This shaft is the draw-bolt of a winch brake. Its head pulls a stack together when the crank, which is a nut, is tightened. Measured from the underside of the head, the stack is: a 4.76 mm toothed plate with a 10 mm square hole, corners 1 mm; pad, plate and a long hollow shaft with a 9.8 mm bore, up to 85.9 mm; thrust bearing with a 9.6 mm bore, up to 91.1 mm; springs and shim, up to 99.1 mm. There the nut begins: 3/8-16 thread for 13.5 mm, then an 8 mm hole to a flat floor, 16.5 mm deep in all. The shaft must land on that floor, so that the springs alone set the clamp of 1,600 N. It also turns the toothed plate, with up to 11.5 N·m. Room for the head is 24 mm across and 5 mm deep. Expect salt water. Yearly need: 12,000.

The shaft's length is what fixes the brake's clamp. The nut's floor lies 99.1 + 16.5 = 115.6 mm from the head, so that is where the tip ends. The last 5.5 mm is a plain 7.4 mm dog point, which passes the nut's thread and enters the 8 mm hole.

The shank is 9.525 mm, the full thread size, and just passes the 9.6 mm bearing. In the thread, with about 50 mm² of section, 1,600 N gives 32 MPa. The head is 20 mm across and 3.5 mm thick. Under it a 9.7 mm square drives the plate; it is 4.5 mm long, shorter than the plate is thick, so the head always bears on the plate.

Turning this from 20 mm bar would cut most of it to chips. At 12,000 a year I cold-head it from 316 wire, roll the 13 mm of thread and passivate it.

CAD program (CadQuery, mm):

```python
"""Ratchet shaft."""

import cadquery as cq

SHAFT_HALF = 37
KEY_L = 4.5
THREAD_D = 9.525
SPINDLE_HEAD = (20, 3.5)
SPINDLE_TIP = (7.4, 5.5)
PLATE_T = 4.76
PAD_T = 2.4
SQUARE = 9.7
SQUARE_CORNERS = 12.8
RACE_T = 1.6
CAGE_T = 2
SPRING_DISCS = 5
SPRING_FITTED = 1.5
SHIM = (16, 10, 0.5)  # DIN 988, chosen in steps of 0.1 to set the slip and to take up wear
NUT_BORE = (8, 16.5)
RATCHET_AT = SHAFT_HALF + 2 * PLATE_T + PAD_T
SPRING_AT, SPRING_L = SHAFT_HALF + 2 * RACE_T + CAGE_T, SPRING_DISCS * SPRING_FITTED
NUT_AT = SPRING_AT + SPRING_L + SHIM[2]
SPINDLE_L = RATCHET_AT + NUT_AT + NUT_BORE[1]
THREAD_END = SPINDLE_L - SPINDLE_TIP[1]

(head_d, head_h), r, tip = SPINDLE_HEAD, THREAD_D / 2, SPINDLE_TIP[0] / 2

square = (
    cq.Workplane("XY")
    .rect(SQUARE, SQUARE)
    .extrude(KEY_L)
    .intersect(cq.Workplane("XY").circle(SQUARE_CORNERS / 2).extrude(KEY_L))
)

shaft = (
    cq.Workplane("XZ")
    .polyline([(0, -head_h), (head_d / 2, -head_h), (head_d / 2, 0), (r, 0), (r, THREAD_END - 0.8), (tip, THREAD_END), (tip, SPINDLE_L), (0, SPINDLE_L)])
    .close()
    .revolve(360, (0, 0, 0), (0, 1, 0))
    .faces("<Z")
    .edges()
    .chamfer(0.8)
    .union(square)
)

result = shaft
```
